Under each final drive of a gearbox, a cast-iron oil pan closes the case, and the joint between them lies below the oil level. Both faces are machined flat. Measured from the joint's centre, the pan's flange is 244 × 80 mm with 9 mm corner radii, and its four M8 bolts stand at ±111 mm along and ±24 mm across. The pan's opening is 191 × 58 mm and the case's about 200 × 58 mm. Gear oil must stay in through heat, vibration and repeated removal of the pan; 400 seals are needed a year, and a workshop should be able to keep spares flat in a drawer.

Two flat machined faces need only a thin filler, so this is oil-proof gasket paper, 0.5 mm thick. Thick rubber would creep under the bolts and let them slacken. At 400 a year the sheet is laser-cut, which needs no cutting die.

The outline follows the flange, 244 × 80 mm with 9 mm corners, so a fitter can see that it lies right. The opening is 198 × 58 mm with 5 mm corners. It leaves 11 mm of paper along the sides and 23 mm at the ends, where the bolts are.

The bolt holes are 9 mm, loose enough for M8 to pass without tearing the paper. The case's opening reaches about 1 mm past the paper's at each end, so between each hole and the oil there remain about 111 − 4.5 − 100 = 6.5 mm of clamped paper, and 6.5 mm to the outer edge.

The model, in build123d:

```python
"""Pan gasket."""

import math
from build123d import *

GASKET = 0.5
PAN_L = 244
PAN_W = 80
PAN_BOLTS = [(x, y) for x in (-111, 111) for y in (-24, 24)]


def outline(points):
    """A face through (u, v[, r]): r > 0 rounds that corner, r < 0 reaches it by an arc that turns left."""
    at, edges, ends = [Vector(p[0], p[1]) for p in points], [], []
    for k, p in enumerate(points):
        r = p[2] if len(p) > 2 else 0
        back, on = (at[k - 1] - at[k]).normalized(), (at[(k + 1) % len(at)] - at[k]).normalized()
        half = math.radians(back.get_angle(on)) / 2
        cut = r / math.tan(half) if r > 0 else 0
        ends.append((at[k] + back * cut, at[k] + (back + on).normalized() * (r / math.sin(half) - r) if r > 0 else None, at[k] + on * cut, r))
    for k, (first, middle, last, r) in enumerate(ends):
        before = ends[k - 1][2]
        chord = first - before
        if r < 0:
            rise = -r - math.sqrt(r * r - chord.length**2 / 4)
            edges.append(Edge.make_three_point_arc(before, (before + first) / 2 + Vector(chord.Y, -chord.X).normalized() * rise, first))
        else:
            edges.append(Edge.make_line(before, first))
        if r > 0:
            edges.append(Edge.make_three_point_arc(first, middle, last))
    face = Face(Wire(edges))
    return face if face.normal_at().Z > 0 else -face


def panel(u0, u1, v0, v1, r=0):
    return [(u0, v0, r), (u1, v0, r), (u1, v1, r), (u0, v1, r)]


def pad(points, height, plane=Plane.XY, mode=Mode.ADD):
    extrude(plane * outline(points), height, dir=plane.z_dir, mode=mode)


def holes(points, d, depth, plane=Plane.XY):
    """Holes from the plane, against its normal."""
    add([plane * Pos(*p, -depth) * Solid.make_cylinder(d / 2, depth) for p in points], mode=Mode.SUBTRACT)


def plate(points, thickness, *drilled):
    with BuildPart() as piece:
        pad(points, thickness)
        for places, d in drilled:
            holes(places, d, thickness, Plane.XY.offset(thickness))
    return piece.part


with BuildPart() as gasket:
    add(plate(panel(-PAN_L / 2, PAN_L / 2, -PAN_W / 2, PAN_W / 2, 9), GASKET, (PAN_BOLTS, 9)))
    pad(panel(-99, 99, -29, 29, 5), GASKET, mode=Mode.SUBTRACT)

result = gasket.part
```
